Swinging buckets churn air and warm their samples. A shell that turns with them, at 4,200 rpm, prevents this; this is its lower half. Heights are from the underside of the rotor's hub.
- Hub: 84 mm across, with a spigot 49.8 mm across and 2 mm high, and six M6 holes on a 66 mm circle.
- Six buckets swing from hanging to level about pivots 158 mm from the axis, at +69 mm. Each sweeps a radius of 111.5 mm; hanging, its lower part comes within 104.5 mm of the axis.
- A loose lid rests its 45° flank on the rim at +116 mm. Its lip, 551 mm inside, hangs 21.5 mm down around the rim, and air must escape between them.
- The chamber is 620 mm across and leaves 65 mm below the hub.
- It carries no bucket, but meets spills, detergent and steam at 121 °C.
- 400 a year.

The bowl carries only itself and a lid of 1.9 kg, so thin sheet is enough. At the rim the hoop stress is 2,680 × 120² = 39 MPa, well within 5052-H32. Spinning suits 400 round shells a year and asks for one thickness, here 2 mm, with round bends and no undercut.

The outer corner is an arc of 114 mm about the bucket pivots. It follows the swing with 2.5 mm to spare and makes the shell no wider than it must be. Above it a straight wall rises to the rim, 548 mm across outside, which leaves 1.5 mm of air inside the lid's lip.

The centre is raised 45 mm to meet the hub, while the buckets hang lower around it. This crown is spun first, from the other side. A 50 mm hole fits the spigot, and six 6.6 mm holes take the screws.

The model, in OpenSCAD:

```openscad
// Bowl. z = 0 is its lowest face; the underside of the hub, from which the brief measures, lies at HUB_Z.

$fn = 240;

PLACES = 6;
PITCH = 360 / PLACES;
PIVOT_R = 158;
PIVOT_Z = 116;
SHEET = 2;
BOWL_R = 272;
RIM_Z = 163;
SWING_R = BOWL_R - PIVOT_R;  // the bowl's corner follows the buckets' swing
// raised centre
HUB_Z = 47;
BOWL_HOLE = 50;
CROWN_R = 52;
TROUGH_R = 100;
CROWN_BEND = 12;
SCREW_HOLE = 6.6;
SCREW_PCD = 66;

SLOPE = atan2(HUB_Z - SHEET, TROUGH_R - CROWN_R);
BEND_RUN = CROWN_BEND * tan(SLOPE / 2);  // from a bend's corner to its tangent point
eps = 0.01;

function arc(centre, r, from, to, steps) =
    [for (i = [0:steps]) let (a = from + (to - from) * i / steps)
        centre + r * [cos(a), sin(a)]];

// The inside of the bowl, from its centre hole to its rim, moved out by d.
function bowl_line(d = 0) = concat(
    [[BOWL_HOLE / 2, HUB_Z - d]],
    arc([CROWN_R - BEND_RUN, HUB_Z - CROWN_BEND], CROWN_BEND - d, 90, 90 - SLOPE, 8),
    arc([TROUGH_R + BEND_RUN, SHEET + CROWN_BEND], CROWN_BEND + d, 270 - SLOPE, 270, 8),
    arc([PIVOT_R, PIVOT_Z], SWING_R + d, 270, 360, 30),
    [[BOWL_R + d, RIM_Z]]
);

module bowl_profile() {
    inside = bowl_line();
    outside = bowl_line(SHEET);
    polygon(concat(inside, [for (i = [len(outside) - 1:-1:0]) outside[i]]));
}

module bowl() {
    difference() {
        rotate_extrude() bowl_profile();
        for (i = [0:PLACES - 1])
            rotate([0, 0, (i + 0.5) * PITCH])
                translate([SCREW_PCD / 2, 0, HUB_Z - SHEET - eps])
                    cylinder(d = SCREW_HOLE, h = SHEET + 2 * eps, $fn = 48);
    }
}

bowl();
```
